- Finger lever of a small spray head. Datum: hinge axis; distances ahead and up.
- Hinge: two 3.4 mm pins, ends 15.2 mm apart and bevelled on top to spread the lever's eyes, on bosses 12.4 mm apart. The lever must go on without tools or loose parts.
- Pump: flat top, 7 mm across, centred 18.3 ahead and 12.9 up. The lever pushes it down 4.6 mm with about 51 N; it springs back.
- Nozzle: moves with the pump, axis 9.1 up, face 46.2 ahead, 7 to 9.3 mm across. It must stick out and be kept facing forward. Its underside, 4.2 mm below its axis, stops the lever's return.
- Lock below: 12.5 mm sleeve round the pump's axis, up to −4.6.
- Finger: 30 N at most at mid-lever, tip travel under 25 mm.
- Abuse: 30 N near the tip with the pump blocked, at 40 °C.
- Lever within 80 mm front to back; keep it light.
- 5 million a year.

The nozzle has to pass through the lever just where it bends most, and that governs the section. It is a PP channel with an arched back, 15.2 mm wide, with 1.2 mm walls to save mass. Beside the 10.4 mm window the cheeks are about 1.6 mm thick, and a cross rib under the window's lower lip stops them from splaying. I estimate that it holds 44 N near the tip, but only 31 N when warm, so this needs a test.

A fin with a 3 mm radius foot presses on the pump 16.5 mm from the hinge. It swings 14.4° and crosses the pump's axis, which limits the side load. By then its arm is 19.9 mm, and with 41 mm at mid-blade the finger pulls 51 × 19.9 / 41 = 25 N. The tip moves about 19 mm.

The 3.7 mm eyes spring over the pins. The window's lip is cut to a 4.25 mm radius to meet the nozzle, and its sides keep the nozzle forward.

The part in FreeCAD (millimetres):

```python
"""Trigger. The origin is on the hinge axis, with x to the rear (so ahead is negative) and z up.

Only PIVOT_Z and NOZZLE_Z are measured from elsewhere: they are heights above the pump's lower end."""

import math
import FreeCAD as App
import Part
from FreeCAD import Vector

WALL = 1.2
PLAY = 0.2  # between moulded pieces that move
PIVOT_Z = 74.6
PIN_D = 3.4
LEG_R, NOZZLE_Z = 3.8, 83.7
GRIP_R = 3.9
HALF_W, TIP_HALF_W, TAPER_X, TIP_X, TIP_ROUND, EDGE_ROUND = 7.6, 4.1, -36, -65.5, 3.5, 0.6
SIDE_DRAFT, SEAM_TILT, SEAM_STEP, EYE_D = 1, 1.7, 0.1, PIN_D + 0.3
BACK = [(12, -14, 22), (8.4, -7, 22), (5.9, 0, 22), (2.9, 6.4, 19), (-2.6, 12, 14.5), (-9.7, 16.1, 11.2), (-17.5, 18.1, 9.5),
        (-25.4, 17.7, 9.3), (-33.1, 14.9, 9.4), (-39.6, 9.6, 10), (-44, 3.2, 10.5), (-47, -3.7, 10.5), (-49.7, -9.9, 10.5),
        (-52.9, -15.8, 10.2), (-56.8, -21.4, 10), (-61, -26.6, 10), (-65.3, -30.9, 10), (-71, -34, 10)]
BLADE_EDGE = [(-72, -34.6), (-66, -34.6), (-60.5, -32.9), (-54.3, -28.6), (-48.5, -22.8), (-42.9, -14.8), (-37, -6.5),
              (-31.1, -1.5), (-24.5, 0.7)]
LOBE = [BLADE_EDGE[-1], (-20.8, -0.5), (-17.2, 0.4)]
EYE_EDGE = [LOBE[-1], (-12, -0.5), (-7.6, -2.6), (-0.3, -5.3), (3.5, -3.9), (4.9, -0.2)]
WINDOW_X, WINDOW_L, WINDOW_W, WINDOW_ROUNDS, WINDOW_EDGE, LIP_R = -40.4, 18.6, 10.4, (4.8, 3), 0.3, GRIP_R + 0.35
FIN_X, FIN_R, FIN_FRONT, FIN_REAR, STAY_Y, STAY_T = -16.5, 3, 1, 0.25, 1.8, 0.8
BRACE_X, BRACE_Y, BRACE_Z, BRACE_T, BRACE_END, BRACE_FADE = -41.2, 6.1, -11, 0.7, -22.5, 10
FIN_Z = NOZZLE_Z + LEG_R + FIN_R - PIVOT_Z

X_AXIS, Y_AXIS, Z_AXIS = Vector(1, 0, 0), Vector(0, 1, 0), Vector(0, 0, 1)


def arched_back(shape):
    """The face of the arched back, which rises above all others."""
    return max(shape.Faces, key=lambda face: face.BoundBox.ZMax)


def polygon(points):
    return Part.makePolygon(points + points[:1])


def in_xz(points, x=0, z=0):
    return [Vector(x + px, 0, z + pz) for px, pz in points]


def across(outline, half_w, y=0):
    """The solid over an outline in the xz plane, that far to both sides of y."""
    face = Part.Face(outline)
    face.translate(Vector(0, y - half_w, 0))
    return face.extrude(Vector(0, 2 * half_w, 0))


def trigger_body(inset):
    """All that lies between the trigger's sides and under its arched back, that far inside its skin."""
    spine = [Vector(x, 0, z) for x, z, _ in BACK]
    arches, half_w = [], HALF_W - inset
    for k, (_, _, radius) in enumerate(BACK):
        along = spine[min(k + 1, len(BACK) - 1)] - spine[max(k - 1, 0)]
        along.normalize()
        inward = along.cross(Y_AXIS)
        reach = half_w + 0.7
        drop = radius - math.sqrt((radius - inset) ** 2 - reach ** 2)
        foot = spine[k] + inward * drop
        arch = Part.Arc(foot - Y_AXIS * reach, spine[k] + inward * inset, foot + Y_AXIS * reach)
        arches.append(Part.Wire([arch.toShape()]))
    back = Part.makeLoft(arches, False, False, False, 8).Faces[0]

    length, narrowing = TAPER_X - TIP_X - inset, HALF_W - TIP_HALF_W
    side_r = (length ** 2 + narrowing ** 2) / (2 * narrowing)
    side_y = half_w - side_r
    round_r, round_x = TIP_ROUND - inset, TIP_X + TIP_ROUND
    turn = math.asin((TAPER_X - round_x) / (side_r - round_r))
    round_y = side_y + (side_r - round_r) * math.cos(turn)

    def outline(z):
        # the plan is given at z = 0; the drafted sides are wider by the flare below it
        flare = -z * math.tan(math.radians(SIDE_DRAFT))

        def arc_points(x, y, radius, start, end):
            return [Vector(x - radius * math.sin(t), y + radius * math.cos(t), z) for t in (start, (start + end) / 2, end)]

        def opposite(points):
            return [Vector(p.x, -p.y, p.z) for p in reversed(points)]

        rear = Vector(7 + flare, half_w + flare, z)
        rear_opposite = Vector(7 + flare, -half_w - flare, z)
        side = arc_points(TAPER_X, side_y, side_r + flare, 0, turn)
        corner = arc_points(round_x, round_y, round_r + flare, turn, math.pi / 2)
        curves = [
            Part.LineSegment(rear, side[0]),
            Part.Arc(*side),
            Part.Arc(*corner),
            Part.LineSegment(corner[-1], opposite(corner)[0]),
            Part.Arc(*opposite(corner)),
            Part.Arc(*opposite(side)),
            Part.LineSegment(opposite(side)[-1], rear_opposite),
            Part.LineSegment(rear_opposite, rear),
        ]
        return Part.Wire([curve.toShape() for curve in curves])

    body = Part.makeLoft([outline(-40), outline(20)], True, True)
    pieces, _ = body.generalFuse([back])
    return max(pieces.Solids, key=lambda solid: solid.Volume)


outside, room, tail_z = trigger_body(0), trigger_body(WALL), EYE_EDGE[-1][1]

# the back ends at the seam
tail_w = 2 * (HALF_W - WALL) - PLAY
hollow = room.fuse(Part.makeBox(10, tail_w, 8, Vector(0, -tail_w / 2, tail_z - 8)))

# the fin that presses on the pump with its rounded foot
fin_outline = [(-FIN_FRONT, -FIN_R - 1), (FIN_REAR, -FIN_R - 1), (FIN_REAR + 0.06, FIN_R), (-FIN_FRONT - 0.06, FIN_R)]
fin = across(polygon(in_xz(fin_outline, FIN_X, FIN_Z)), HALF_W).common(
    Part.makeCylinder(FIN_R, 2 * HALF_W, Vector(FIN_X, -HALF_W, FIN_Z), Y_AXIS)
)
hollow = hollow.cut(fin)

# two stays behind it
for y in (-STAY_Y, STAY_Y):
    stay_outline = [(0, 0.3 - FIN_R), (2 * FIN_R, 0.3), (0, FIN_R)]
    hollow = hollow.cut(across(polygon(in_xz(stay_outline, FIN_X, FIN_Z)), STAY_T / 2, y))

# a rib ties the cheeks under the window's lip, and thickens them beside the window
brace_lean = 30 * math.tan(math.radians(0.6))
rib = across(
    polygon(in_xz([(BRACE_X - BRACE_T, BRACE_Z), (BRACE_X, BRACE_Z), (BRACE_X + brace_lean, BRACE_Z + 30),
                   (BRACE_X - BRACE_T - brace_lean, BRACE_Z + 30)])),
    HALF_W,
)
cheek_end = Part.Face(polygon([
    Vector(BRACE_END, BRACE_Y, BRACE_Z),
    Vector(BRACE_END, HALF_W, BRACE_Z),
    Vector(BRACE_END, HALF_W, BRACE_Z + 30),
    Vector(BRACE_END, BRACE_Y - brace_lean, BRACE_Z + 30),
]))
# the thickening fades into the cheek, with a slender cone at the bend
bend = Vector(BRACE_END, BRACE_Y, BRACE_Z)
fade_angle = math.degrees(math.atan2(HALF_W - BRACE_Y, BRACE_FADE))
thickening = cheek_end.extrude(Vector(BRACE_X - BRACE_END, 0, 0))
fade = cheek_end.extrude(Vector(BRACE_FADE, 0, 0))
fade.rotate(bend, Z_AXIS, fade_angle)
ridge = Part.makeCone(0, brace_lean, 30, bend, Z_AXIS, fade_angle)
ridge.rotate(bend, Z_AXIS, -90)
cheek = thickening.multiFuse([fade, ridge])
brace = rib.multiFuse([cheek, cheek.mirror(Vector(0, 0, 0), Y_AXIS)]).removeSplitter()
hollow = hollow.cut(brace)

back_edges = [e for e in arched_back(outside).Edges if e.CenterOfMass.x < EYE_EDGE[-1][0]]
trigger = outside.makeFillet(EDGE_ROUND, back_edges).cut(hollow)

blade_curve = Part.BSplineCurve()
blade_curve.interpolate(in_xz(BLADE_EDGE))
eye_curve = Part.BSplineCurve()
eye_curve.interpolate(in_xz(EYE_EDGE))
rest = Part.makePolygon(in_xz([EYE_EDGE[-1], (12, tail_z), (12, -45), (BLADE_EDGE[0][0], -45), BLADE_EDGE[0]]))
below = across(
    Part.Wire([blade_curve.toShape(), Part.Arc(*in_xz(LOBE)).toShape(), eye_curve.toShape()] + rest.Edges),
    HALF_W + 2,
)
eye = Part.makeCylinder(EYE_D / 2, 2 * (HALF_W + 2), Vector(0, -HALF_W - 2, 0), Y_AXIS)
trigger = trigger.cut(below).cut(eye)

# below the parting seam the cheeks lean inward
seam_outline = [(HALF_W - SEAM_STEP, 0), (HALF_W - 0.24, -6), (HALF_W + 1, -6), (HALF_W + 1, 0)]
seam = Part.Face(polygon([Vector(10, y, z) for y, z in seam_outline])).extrude(Vector(LOBE[0][0] - 11, 0, 0))
seam = seam.fuse(seam.mirror(Vector(0, 0, 0), Y_AXIS))
seam.rotate(Vector(0, 0, 0), Y_AXIS, SEAM_TILT)
trigger = trigger.cut(seam)

window = Part.makeBox(WINDOW_L, WINDOW_W, 20, Vector(WINDOW_X, -WINDOW_W / 2, 0))
for end_x, radius in zip((WINDOW_X, WINDOW_X + WINDOW_L), WINDOW_ROUNDS):
    corners = [e for e in window.Edges if e.BoundBox.ZLength > 19 and abs(e.CenterOfMass.x - end_x) < 0.01]
    window = window.makeFillet(radius, corners)
trigger = trigger.cut(window).removeSplitter()
back = arched_back(trigger)
window_rim = next(wire for wire in back.Wires if not wire.isSame(back.OuterWire))
trigger = trigger.makeFillet(WINDOW_EDGE, window_rim.Edges)

# the lip that comes up against the nozzle
lip = Part.makeCylinder(LIP_R, 2 * LIP_R, Vector(WINDOW_X - LIP_R, 0, NOZZLE_Z - PIVOT_Z), X_AXIS)
trigger = trigger.cut(lip).removeSplitter()

result = trigger
Part.show(result)
```
